- Sits between a coil spring and a turning arm in the flip joint of a pair of loupes. The arm must rub on this part, and the spring must only press, never twist.
- Datum: the arm's flat flange (9.8 mm across), on the joint's axis.
- Spring: 8.4 mm outside, 6.4 inside, 32 N. Its end lies 0.3 mm from the flange.
- A shaft of 3.95 mm passes through.
- The fixed hub has a round mouth of 10.1 mm. Two opposite keyways, 1.7 mm wide, open into it and run from 1.0 to 2.5 mm behind the datum. Inward they open into the spring's bore, 9.1 mm across there; outward they end flush with the mouth, 5.05 mm from the axis.
- Friction 0.2 at 3.8 mm radius.
- Rotation under load must stay below 2°.
- 4,000 a year.

The drag on this face is 0.2 × 32 × 3.8 = 24 N mm. It has to go into the hub, not into the coil, so the washer gets two tangs. Being opposite, they pull as a couple, about 2.6 N each, and don't drag the ring sideways.

I stamp it from 0.3 mm 304 stainless strip in a progressive die. The thickness is the room between spring and flange. The ring is 8.4 mm across to carry the whole spring end, with a 4.2 mm bore that clears the shaft.

Each tang is 1.6 mm wide in its 1.7 mm keyway. That 0.1 mm at a radius of 4.65 mm is 1.2° of play, inside the limit. The tangs reach 2.0 mm back: 1.0 mm engaged, and 0.5 mm clear of the keyway's end, so the spring's force goes to the flange and not to the hub. They stand 0.3 mm outside the coil.

The part in CadQuery (millimetres):

```python
"""Keyed washer."""

import cadquery as cq

COIL_D = 8.4
KEYED_BORE = 4.2
KEYED_TANG_AT = 4.65
RUB_T = 0.3
TANG_W = 1.6
TANG_H = 2


def make_ring(bore, outside, length):
    """The flat ring, from z = 0 up."""
    return cq.Workplane("XY").circle(outside / 2).circle(bore / 2).extrude(length)


bore = KEYED_BORE
d = COIL_D
tang_at = KEYED_TANG_AT
tangs = 2

outer = tang_at + RUB_T / 2
tang = (
    cq.Workplane("XZ")
    .moveTo(bore / 2, 0)
    .lineTo(outer - 2 * RUB_T, 0)
    .tangentArcPoint((outer, 2 * RUB_T), relative=False)
    .lineTo(outer, TANG_H)
    .lineTo(outer - RUB_T, TANG_H)
    .lineTo(outer - RUB_T, 2 * RUB_T)
    .tangentArcPoint((outer - 2 * RUB_T, RUB_T), relative=False)
    .lineTo(bore / 2, RUB_T)
    .close()
    .extrude(TANG_W / 2, both=True)
)

washer = make_ring(bore, d, RUB_T)
for i in range(tangs):
    washer = washer.union(tang.rotate((0, 0, 0), (0, 0, 1), i * 360 / tangs))

result = washer
```
